When the mower docks, a sprung shoe slides in from ahead, dips under the cover's lip at 67 mm above the ground and rises behind it, up to 75 mm if nothing stops it. Please design what it touches.

The shoe presses up with 10 N and passes 9 A. The contact is fixed to the front of a vertical insulating plate by two M5 screws, one above the other at 92 and 106 mm. The plate's lower edge is at 84 mm. Aluminium begins at 118 mm, so stay below it. Ahead of the plate there are 82 mm to the inside of the cover up to a height of 90 mm, and 55 mm above that. A bump can push the cover back by 7 mm.

The contact must not be the lowest point of the nose, because it would catch grass and stones. It sees rain, clippings and several dockings a day. We use 1,200 a year.

The contact works as a ski: a flat underside for the shoe, with a raised tip so that it enters without catching.

It is a strip of phosphor bronze, 24 mm wide and 1 mm thick, laser-cut and folded. Bronze conducts, springs and resists corrosion, and nickel plating keeps the rubbing face clean. At 9 A the 24 mm² section runs at only 0.4 A/mm².

The strip drops down the plate and turns forward. Its underside is 68.5 mm above the ground, 1.5 mm higher than the lip that shelters it and within the shoe's reach. About 24 mm of it is flat. The end then rises 10 mm over the last 20 mm, and the tip stays 50 mm ahead of the plate.

The lever is longest as the shoe enters: at a height of 75 mm it meets the rising end 43 mm ahead of the strip's upright part, and the moment is at most 10 N × 43 mm. At the lower screw hole, the weakest section, that gives 430 / 3.1 = 139 MPa, well inside what the bronze springs back from. Bends have 4 mm inside radii.

The model, in build123d:

```python
"""Charging contact. A ski for the station's sprung shoe, which rises behind the lip.

x runs to the tail from the mower's rear axle, so the insulating plate's front is at x = -575; y is from the strip's middle, z up from the ground.
"""

from build123d import *

LIP_Z = 67
PLATE = 5
FRONT_X = (-570, -335)
CONTACT_W = 24
CONTACT_T = 1
CONTACT_BOLT_Z = (92, 106)
CONTACT_FOOT_Z, CONTACT_TIP = LIP_Z + 2, (-625, 79)  # sheltered behind the lip
AHEAD = (-1, 0, 0)
ASTERN = (1, 0, 0)
RIGHT = (0, 1, 0)
CLEAR = {3: 3.4, 4: 4.5, 5: 5.5, 6: 6.6}


def facing(point, way, x=None):
    """A place at point with its z along way."""
    return Plane(point, x_dir=x or (RIGHT if abs(way[0]) > 0.9 else ASTERN), z_dir=way).location


def band(plane, path, t):
    """The section of a sheet of thickness t on its middle line."""
    sides = [path.offset_2d(t / 2, side=side, closed=False) for side in (Side.LEFT, Side.RIGHT)]
    with BuildSketch(plane) as section:
        with BuildLine():
            add(sides)
            for end in (path @ 0, path @ 1):
                Line(*(side.vertices().sort_by_distance(end)[0] for side in sides))
        make_face()
    return section.sketch


def folded(plane, corners, t, radius=None):
    """The section of a folded sheet; the inside radius is one thickness unless it is given."""
    with BuildLine() as path:
        FilletPolyline(*corners, radius=(radius or t) + t / 2)
    return band(plane, path.wire(), t)


def bores(d, places, length):
    """Cutters for holes along z of each place, reaching length / 2 to each side."""
    return [(p if isinstance(p, Location) else Pos(*p)) * Solid.make_cylinder(d / 2, length, Plane.XY.offset(-length / 2)) for p in places]


CONTACT_X = FRONT_X[0] - PLATE - CONTACT_T / 2

line = [(CONTACT_X, CONTACT_BOLT_Z[1] + 8), (CONTACT_X, CONTACT_FOOT_Z), (CONTACT_TIP[0] + 20, CONTACT_FOOT_Z), CONTACT_TIP]
with BuildPart() as part:
    extrude(folded(Plane.XZ, line, CONTACT_T, 4), CONTACT_W / 2, both=True)
    add(bores(CLEAR[5], [facing((CONTACT_X, 0, z), AHEAD) for z in CONTACT_BOLT_Z], 4), mode=Mode.SUBTRACT)

result = part.part
```
